Cover the left half of a screen hinge on a robot's neck, in full view of visitors. Sizes run from the tilt axis and the hinge's mid-plane, where a matching right half meets this one. Inside stands a steel cheek with its outer face 21 mm out: 42 mm wide below, 65 mm across at the axis, with two M3 threads 10 mm either side of the axis and 24 mm below it. The pivot bolt ends 42 mm out. A 28 mm high arm, with its outer face 26 mm out, leaves forward together with cables and swings up by 15 degrees. The neck's top lies 115 mm below the axis. A round cap, 73 mm across, closes the end and snaps into a 34 mm hole. 300 a year.

It has screw wells, a visible surface and thin walls, so it is moulded in black ABS with 2 mm walls. Everything is shaped to draw sideways, along the tilt axis, and a two-plate mould without slides is enough.

The barrel is 74.6 mm across at the mid-plane and narrows by 0.7 degrees toward its end, 53 mm out, past the bolt. Below it a half-round stem, 66 mm across, clears the cheek's corners by over 1 mm and stops 0.5 mm above the neck.

The arm's window is 44 mm high, from 19 mm below the axis to 25 mm above, enough for the whole swing. It starts at the parting edge, so it needs no slide either. Two wells, 7.4 mm wide inside, take the M3 screws down to the cheek, and the cap hides them.

CAD program (CadQuery, mm):

```python
"""Left hinge cover."""

import math
import cadquery as cq

SEAM = 0.5
NECK_TOP = 1200
STEM_D = 66
TILT_Z = 1315
BARREL_D = 74
BARREL_L = 112
CAP_T = 3
COVER_WALL = 2
HINGE_T = 3
FORK_HALF = 21
COVER_SCREWS = [(-10, -24), (10, -24)]
CAP_HOLE = 34
FRICTION_T = 2
CLEAR = {3: 3.4, 4: 4.5, 5: 5.5, 6: 6.6, 8: 9}  # clearance holes


def tan(degrees):
    return math.tan(math.radians(degrees))


def rod(d, x0, x1, place=(0, 0)):
    """A round along x."""
    return cq.Workplane("YZ", origin=(x0, *place)).circle(d / 2).extrude(x1 - x0)


STEM_L = TILT_Z - NECK_TOP
ARM_HALF = FORK_HALF + FRICTION_T + HINGE_T
COVER_SEAM, COVER_END = 0.2, BARREL_L / 2 - CAP_T


def tapered(d, x0, x1, place=(0, 0), draft=0.7):
    """A round that is d across at x0 and narrows toward x1."""
    length = abs(x1 - x0)
    cone = cq.Solid.makeCone(
        d / 2,
        d / 2 - length * tan(draft),
        length,
        cq.Vector(x0, *place),
        cq.Vector(x1 - x0, 0, 0),
    )
    return cq.Workplane(obj=cone)


def hinge_cover_body(sunk):
    """Left half of barrel and stem: the outside, or the room in it."""
    bottom = SEAM - STEM_L
    stem = cq.Workplane("XY", origin=(0, 0, bottom)).circle(STEM_D / 2 - sunk).extrude(-bottom)
    half = (
        cq.Workplane("XZ")
        .polyline(
            [
                (COVER_SEAM, bottom + COVER_SEAM * tan(0.7)),
                (BARREL_L, bottom + BARREL_L * tan(0.7)),
                (BARREL_L, BARREL_D),
                (COVER_SEAM, BARREL_D),
            ]
        )
        .close()
        .extrude(BARREL_D, both=True)
    )
    return tapered(BARREL_D + 0.6 - 2 * sunk, 0, COVER_END - sunk).union(stem).intersect(half)


def hinge_cover_window():
    """Where arm and cables leave the barrel."""
    return cq.Workplane("YZ").center(-40, 3).rect(40, 44).extrude(ARM_HALF + 1, taper=3)


cover = (
    hinge_cover_body(0)
    .cut(hinge_cover_body(COVER_WALL))
    .cut(hinge_cover_window())
    .cut(rod(CAP_HOLE, COVER_END - COVER_WALL, COVER_END))
)
for place in COVER_SCREWS:  # screw wells under the cap
    cover = (
        cover.union(tapered(11, COVER_END, FORK_HALF, place))
        .cut(tapered(7.4, COVER_END, FORK_HALF + COVER_WALL, place))
        .cut(rod(CLEAR[3], 0, COVER_END, place))
    )

result = cover
```
